- Seals a moulded shoulder cover to its casting; hose water must stay out.
- Datum: centre of the cover's large arc, x forward, z up.
- Cover outline: a string round three circles, radius 76.5 at (0,0), and radius 30 at (−52,−109) and (−2,−109).
- The casting's face reaches at least 5.5 mm in from this outline; the cover's wall is 2.7 mm.
- Six M4 screws at (−27,−133), (45,−68), (66,24), (0,70.5), (−66,24), (−73.5,−66). At each, a solid pad 6.5 mm across, on a casting boss 11 mm across, holds cover and casting 1.3 mm apart. Round each pad the cover's underside is solid, 13.4 mm across and out through the rim.
- Water can run in along the screws.
- The same piece serves both sides of the robot, turned over: 2,000 a year.

Because water can follow the screws, they have to lie outside the seal. The frame runs along the rim, 5 mm wide, and bends inward round each of the six pads. There it is still about 3 mm wide, of which about 2 mm bears on the boss, and it stands 0.15 mm clear of the pad. Die-cut sponge varies by more than that, so the gasket is first laid on the cover and each notch is eased round its pad; otherwise sponge can get trapped under a solid stop.

Five millimetres covers the cover's 2.7 mm wall with room for misplacement, and stays on the casting's face.

Closed-cell sponge 2 mm thick is squeezed to the pads' 1.3 mm, which is 35%. Soft sponge keeps the load on the plastic cover low.

A steel-rule die cuts outline and notches together. The piece is flat and alike on both faces, so one die serves both hands.

The part in build123d (millimetres):

```python
"""Turret gasket, drawn flat: x forward, y up (the brief's z), from the middle of the robot's foot. The brief's datum lies at (40, 375)."""

import math
from functools import cache
from typing import NamedTuple
from build123d import *

J2_X, J2_Z = 40, 375  # shoulder, from the middle of the foot
CLEARANCE = {3: 3.4, 4: 4.5, 5: 5.5, 6: 6.6, 8: 9, 10: 11}


def tangents(circles):
    """For each circle (x, y, radius), the direction square to the string that runs on to the next one."""
    pairs = zip(circles, [*circles[1:], circles[0]])
    return [math.atan2(y1 - y0, x1 - x0) - math.acos((r0 - r1) / math.hypot(x1 - x0, y1 - y0)) for (x0, y0, r0), (x1, y1, r1) in pairs]


def outline(circles, grow=0):
    """The face inside a string laid anticlockwise round circles (x, y, radius); a negative radius is a hollow corner."""
    angles, arcs = tangents(circles), []
    for (x, y, r), start, end in zip(circles, [angles[-1], *angles], angles):
        sweep = (end - start) % math.tau - (math.tau if r < 0 else 0)
        arcs.append([Vector(x + (r + grow) * math.cos(a), y + (r + grow) * math.sin(a)) for a in (start, start + sweep / 2, end)])
    runs = [(Edge.make_three_point_arc(*arc), Edge.make_line(arc[2], following[0])) for arc, following in zip(arcs, [*arcs[1:], arcs[0]])]
    return Face(Wire([edge for run in runs for edge in run]))


def polar(x, z, r, angle):
    """A point of a side view; the angle counts from straight up, forward."""
    return x + r * math.sin(math.radians(angle)), z + r * math.cos(math.radians(angle))


class Cover(NamedTuple):
    """A moulded tray on z = 0: outline, height, edge radius, wall, screw, gasket width, and screw places (x, y, the way out through the rim)."""
    circles: tuple
    height: float
    edge: float
    wall: float
    screw: int
    land: float
    spots: tuple


GASKET = 2


def notch(spot, r):
    """An outline from a screw out through the rim."""
    x, y, angle = spot
    return [(x, y, r), (*polar(x, y, 18, angle), r)]


def pad_r(cover):
    return CLEARANCE[cover.screw] / 2 + 1


@cache
def make_cover_gasket(cover):
    """A frame that bends in round each pad, so that the screws lie outside the seal."""
    with BuildPart() as part:
        with BuildSketch():
            add(outline(cover.circles))
            add(outline(cover.circles, -cover.land), mode=Mode.SUBTRACT)
            add([outline(notch(spot, pad_r(cover) + 3.3)) for spot in cover.spots])
            add(outline(cover.circles), mode=Mode.INTERSECT)
            add([outline(notch(spot, pad_r(cover) + 0.15)) for spot in cover.spots], mode=Mode.SUBTRACT)
        extrude(amount=GASKET)
    return part.part


TURRET_COVER = Cover(((-12, 266, 30), (38, 266, 30), (J2_X, J2_Z, 76.5)), 15, 13, 2.7, 4, 5,
                     ((13, 242, 180), (85, 307, 113), *((*polar(J2_X, J2_Z, 70.5, a), a) for a in (70, 0, -70)), (-33.5, 309, -87)))

result = make_cover_gasket(TURRET_COVER)
```
